When a parachuted aeroplane touches down while drifting forward, its 850 g battery tries to slide into the camera drive ahead. This part holds it back. Heights are from the belly.

- Battery front face: 55 mm wide, heights 13 to 75, centred. It touches the part.
- Load: 180 N forward, spread over that face.
- Pod inside at this place: about 88 mm wide at height 55. The walls can hold the part between heights 38 and 78.
- A cable to the camera passes 35 mm right of centre at height 33. Two air hoses pass 15 to 20 mm right of centre, above height 80.5.
- The belly hatch and its tongue need the space below height 20.
- An equipment plate starts 0.5 mm behind the battery's front face, at heights 78 to 80.
- 60 a year.

The load wants a beam from wall to wall, so I make it a frame of 3 mm plywood, laser-cut to the pod's inside and bonded in.

The beam runs from height 38 to 80. In the middle a tongue hangs down to 22, tapering from 48 to 32 mm wide, so it meets the battery well below its centre of mass. With 180 N spread over 55 mm of an 88 mm span, the middle carries about 2.7 N m. The section there is 58 mm high and 3 mm thick, which gives 31 MPa. Good birch plywood takes about twice that along its face grain, so the frame must be cut with the face grain running from wall to wall. With the grain upright it would break well below 180 N.

The lower corners are cut away outside the tongue, which lets the camera's cable past on the right. The top edge at 80 passes under the hoses, and the tongue's end at 22 stays clear of the hatch.

The model, in build123d:

```python
"""Battery stop. A frame from wall to wall between the pack and the turret."""

import math
from build123d import *

PLY, LAMINATE = 3, 2
POD_WALL = 1.2
POD_ROWS = [
    (117, 91, 48.5, 44, 47.5, 44, 46.5, 45.5, 44, 3, 0.55),
    (143, 106, 56, 45.5, 53, 45.5, 50, 47, 45.5, 2.5, 0.55),
    (178, 126, 72, 48, 65, 48, 58, 51, 47.5, 2, 0.56),
    (210, 141, 86, 49.5, 76, 49.5, 64, 52, 48, 1, 0.58),
    (245, 153, 98, 50, 84, 50, 68, 51, 48, 0.5, 0.60),
    (313, 171, 120, 48, 90, 48, 66, 45, 46, 0, 0.61),
    (355, 179, 133, 44, 88, 43, 62, 38, 42, 0, 0.61),
    (397, 182, 143, 37, 80, 33, 60, 33, 34, 0, 0.60),
    (430, 182, 149, 31, 76, 19, 58, 25, 25, 0, 0.58),
    (457, 180, 152, 26.5, 82, 1, 54, 16, 17, 0, 0.56),
    (475, 178.5, 154, 24, 98, -10, 39, 12.5, 12.5, 0, 0.55),
    (495, 176.5, 155, 21.5, 112, -14, 28, 10.5, 10.5, 0, 0.55),
]
PLATE_Z = 78
BATTERY_X = 144
BOX_Z = PLATE_Z + LAMINATE
ADD = Mode.ADD
CUT = Mode.SUBTRACT
X, Y, Z = Vector(1, 0, 0), Vector(0, 1, 0), Vector(0, 0, 1)
SIDE_VIEW = Plane((0, 0, 0), (1, 0, 0), (0, -1, 0))  # sketches in x and z


def point(frame, *xyz):
    return (frame * Pos(*xyz)).position


def way(frame, direction):
    return point(frame, *direction) - frame.position


def pad(x, y, z, mode=ADD, at=Pos()):
    """A block between two values on each axis."""
    with Locations(at * Pos(sum(x) / 2, sum(y) / 2, sum(z) / 2)):
        Box(abs(x[1] - x[0]), abs(y[1] - y[0]), abs(z[1] - z[0]), mode=mode)


def pocket(x, y, z, at=Pos()):
    pad(x, y, z, CUT, at)


def prism(corners, axis, span, mode=ADD, radius=0, at=Pos()):
    """An outline in the other two coordinates, extruded along the axis."""
    plane, along = {"x": (Plane.YZ.offset(span[0]), X), "y": (SIDE_VIEW.offset(-span[0]), Y), "z": (Plane.XY.offset(span[0]), Z)}[axis]
    with BuildSketch(Plane(at * plane.location)) as outline:
        Polygon(*corners, align=None)
        if radius:
            fillet(outline.vertices(), radius)
    extrude(outline.sketch, amount=span[1] - span[0], dir=way(at, along), mode=mode)


def between(rows, x):
    """The row at x, on curves that pass through the given rows and never overshoot them."""
    rates = [[(v - u) / (b[0] - a[0]) for u, v in zip(a, b)] for a, b in zip(rows, rows[1:])]
    slopes = [rates[0], *([2 * p * q / (p + q) if p * q > 0 else 0 for p, q in zip(a, b)] for a, b in zip(rates, rates[1:])), rates[-1]]
    k = min(max(sum(r[0] <= x for r in rows) - 1, 0), len(rows) - 2)
    h = rows[k + 1][0] - rows[k][0]
    t = (x - rows[k][0]) / h
    return [(1 + 2 * t) * (1 - t) ** 2 * a + t * (1 - t) ** 2 * h * p + t * t * (3 - 2 * t) * b + t * t * (t - 1) * h * q for a, b, p, q in zip(rows[k], rows[k + 1], slopes[k], slopes[k + 1])]


def pod_spans(x, wall):
    """The right half of the section at x, from crown to belly: five cubic spans in (y, z)."""
    row = between(POD_ROWS, x)
    thick = [wall * math.hypot(1, (b - a) / 8) for a, b in zip(between(POD_ROWS, x - 4), between(POD_ROWS, x + 4))]
    _, top, zu, wu, za, ww, zb, zl, wl, belly, k = row
    pinch = min(max((wu - ww) / 25, 0), 1)
    top, wu, ww, wl, belly, za, zb = top - thick[1], wu - thick[3], ww - thick[5], wl - thick[8], belly + thick[9], za + pinch * thick[4], zb - pinch * thick[6]
    return [[(0, top), (k * wu, top), (wu, zu + k * (top - zu)), (wu, zu)],
            [(wu, zu), (wu, zu - 0.5 * (zu - za)), (ww, za + 0.3 * (zu - za)), (ww, za)],
            [(ww, za), (ww, (2 * za + zb) / 3), (ww, (za + 2 * zb) / 3), (ww, zb)],
            [(ww, zb), (ww, zb - 0.3 * (zb - zl)), (wl, zl + 0.5 * (zb - zl)), (wl, zl)],
            [(wl, zl), (wl, zl - k * (zl - belly)), (k * wl, belly), (0, belly)]]


def pod_section(x, wall=0.0, whole=False):
    """The section at x. A half section is closed well beyond the centre plane."""
    spans = pod_spans(x, wall)
    edges = [Edge.make_bezier(*[(x, y, z) for y, z in span]) for span in spans]
    if whole:
        return Wire(edges + [Edge.make_bezier(*[(x, -y, z) for y, z in span[::-1]]) for span in spans[::-1]])
    top, belly = spans[0][0][1], spans[-1][-1][1]
    back = [(x, 0, belly), (x, -30, belly - 5 + 2 * wall), (x, -30, top + 5 - 2 * wall), (x, 0, top)]
    return Wire(edges + [Edge.make_line(a, b) for a, b in zip(back, back[1:])])


def frame_blank(x, station, wall=POD_WALL + 0.15):
    """A plywood frame from x aft, cut to the pod's inside at the narrower of its two faces."""
    extrude(Face(pod_section(station, wall, True)).moved(Pos(x - station, 0, 0)), amount=PLY, dir=X)


x = BATTERY_X - PLY
with BuildPart() as stop:
    frame_blank(x, x)
    pocket((x, x + PLY), (-60, 60), (BOX_Z, 200))
    prism([(-60, -1), (60, -1), (60, 38), (24, 38), (16, 22), (-16, 22), (-24, 38), (-60, 38)], "x", (x, x + PLY), CUT)

result = stop.part
```
